Behind the blast chamber a short rubber curtain stops shot that flies out with the work. It hangs in the cleaning housing, which is 3,650 mm high, so shot can also bounce up and over the curtain. Close that way.

Heights are from the shop floor, and distances run from the rear face of the housing's front end plate. The opening in that plate ends at 2,040 mm. The curtain takes up the room from 14 to 54 mm behind the plate, and its top is at 2,266. It hangs on pegs 20 mm high, and a fitter must be able to lift it off them. The housing's side walls are 2,388 mm apart inside.

Only stray shot hits this piece, with no other load. Yearly need: 20.

I use a flat strip over the curtain, welded between the side walls, with one edge against the end plate and welded to it. It is laser-cut from 6 mm S235, 2,388 mm long to fill the width, and painted.

Its height follows from changing the curtain. The underside is at 2,294 mm, 28 mm above the curtain's top. Lifting the curtain off its pegs takes 20 mm, so 8 mm are left. If the plate were more than 8 mm lower, the curtain could not be unhooked.

Held only at its two ends, the strip would miss this. It weighs 12 kg and would sag about 10 mm in the middle even if both ends were held rigidly, 2 mm more than there is room for. Its front edge is therefore welded to the end plate as well, with 40 mm fillets every 300 mm along the top. The strip is propped straight while they are laid, or its sag would be welded in. It then juts out only 108 mm from a held edge, and its sag is well under 0.1 mm.

The slot that remains is covered by reach. The strip is 108 mm wide and ends 54 mm behind the curtain. Shot that clears the curtain's rear edge at more than about 27° still strikes the plate, since 28 mm over 54 mm is 27°. Flatter shot can pass; how much does is to be tested.

The part in build123d (millimetres):

```python
"""Curtain ceiling.

x counts from the machine's entrance: the end plate's rear face is at x = -3846, and distances behind it run toward -x. z is the height from the shop floor.
"""

from math import atan2, cos, degrees, dist, radians, sin, tan
from build123d import *

BAY, HALF_WIDTH = 320, 1200  # a housing is one bay long for each of its rollers
VESTIBULE_ROLLERS = 7
CHAMBER_ROLLERS = 5
CHAMBER_FRONT = -VESTIBULE_ROLLERS * BAY
CHAMBER_REAR = CHAMBER_FRONT - CHAMBER_ROLLERS * BAY
WALL_T = 6
VESTIBULE_TOP = 2300
CEILING_L = 120
WAYS = {"X": (1, 0, 0), "Y": (0, 1, 0), "Z": (0, 0, 1)}


def across(axis, at):
    """The sketch plane square to an axis; its coordinates are (y, z), (x, z) or (x, y)."""
    return {"X": Plane.YZ.offset(at), "Y": Plane.XZ.offset(-at), "Z": Plane.XY.offset(at)}[axis]


def radial(r, angle, about=(0, 0)):
    return about[0] + r * cos(radians(angle)), about[1] + r * sin(radians(angle))


def heading(a, b):
    return degrees(atan2(b[1] - a[1], b[0] - a[0]))


def rectangle(u0, u1, v0, v1, r=0):
    return [(u0, v0, r), (u1, v0, r), (u1, v1, r), (u0, v1, r)]


def outline(plane, corners):
    """A sketch through corners (u, v) or (u, v, radius)."""
    ends = []
    for before, p, after in zip([corners[-1], *corners], corners, [*corners[1:], corners[0]]):
        r = p[2] if len(p) > 2 else 0
        turn = (heading(p, after) - heading(before, p) + 180) % 360 - 180
        reach, rise = r * tan(radians(abs(turn) / 2)), r / cos(radians(turn / 2)) - r
        inward = heading(before, p) + turn / 2 + (90 if turn > 0 else -90)
        ends.append((radial(reach, heading(p, before), p), radial(rise, inward, p), radial(reach, heading(p, after), p)))
    with BuildSketch(plane) as sketch:
        with BuildLine():
            for (a, middle, b), following in zip(ends, [*ends[1:], ends[0]]):
                if dist(a, b) > 1e-6:
                    ThreePointArc(a, middle, b)
                if dist(b, following[0]) > 1e-6:
                    Line(b, following[0])
        make_face()
    return sketch.sketch


def prism(axis, corners, a, b, mode=Mode.ADD):
    extrude(outline(across(axis, a), corners), amount=b - a, dir=WAYS[axis], mode=mode)


def slab(x0, x1, y0, y1, z0, z1, mode=Mode.ADD):
    prism("Z", rectangle(x0, x1, y0, y1), z0, z1, mode)


def flat_roof(rear, front, top):
    slab(rear + WALL_T, front - WALL_T, WALL_T - HALF_WIDTH, HALF_WIDTH - WALL_T, top - WALL_T, top)


with BuildPart() as part:
    # Welded to the side walls, and along the top of its front edge to the end plate: 40 mm fillets every 300 mm, laid with the strip propped straight
    flat_roof(CHAMBER_REAR - CEILING_L, CHAMBER_REAR, VESTIBULE_TOP)

result = part.part
```
